Two vertical guides let the scrubbing head of a cleaning robot float on its pins; 300 a year, in damp and dirt. Each fits an 18 mm reamed hole in a 12 mm steel plate and guides a 9.85 mm pin. Measured from the plate's underside at working height, the head's top is 13 mm below and a yoke on the pin's end is 44 mm above. The head must stop after 13 mm up and 8 mm down, and must never jam, though the floor, 92 mm below the plate, drags on it with half its weight. The head rests on its roller, 34 mm in front of the pins, and the roller's spin turns this drag forward.

Jamming decides this piece. The guide may reach from the plate's underside to 36 mm above it, where the yoke lands after 8 mm. Its lower end lies flush, so the head stops there after 13 mm. Both ends thus serve as stops.

I bore it 12 mm for a PTFE-lined bush 8 mm long in each end, with centres 28 mm apart. Drag H acts 96 mm below the lower bush. The floor's push, 2 H, acts 34 mm in front of the pins and tilts the head the same way. So the side loads are (96 + 2 × 34)/28 = 5.9 H on the upper bush and 6.9 H on the lower. On its way up the head jams from a friction of 2/12.7 = 0.16. Lined bushes run at 0.15 or less, which is a thin margin. The pin's play widens it: the pin leans on the bushes' outer ends, about 35 mm apart, and then jams from 2/10.2 = 0.2. Wear takes that back, so worn bushes must be replaced.

The body is turned from aluminium with the bore finished in the same chucking, so both bushes line up. It is 0.03 mm oversize for a press fit, and a 24 mm flange seats on the plate. Anodising guards it against damp.

CAD program (CadQuery, mm):

```python
"""Head guide. Takes a PTFE-lined bush in each end, so that the pin slides although the floor pushes the roller up beside it."""

import cadquery as cq

PLATE_Z = 92
PLATE_T = 12
HEAD_SINK = 8
GUIDE_D = 18
HEAD_BUSH_D = 12
METAL_PRESS = 0.03
YOKE_Z = 136


def turned(profile):
    """Revolves (radius, z) corners about z."""
    return cq.Workplane("XZ").polyline(profile).close().revolve(360, (0, 0), (0, 1))


low = 0
high = YOKE_Z - HEAD_SINK - PLATE_Z
flange = PLATE_T
hole = HEAD_BUSH_D
press = METAL_PRESS

r, bore = (GUIDE_D + press) / 2, hole / 2
result = turned([(bore + 0.5, low), (r - 0.6, low), (r, low + 0.6), (r, flange), (12, flange), (12, flange + 3), (r, flange + 3), (r, high - 0.6), (r - 0.6, high), (bore + 0.5, high), (bore, high - 0.5), (bore, low + 0.5)])
```
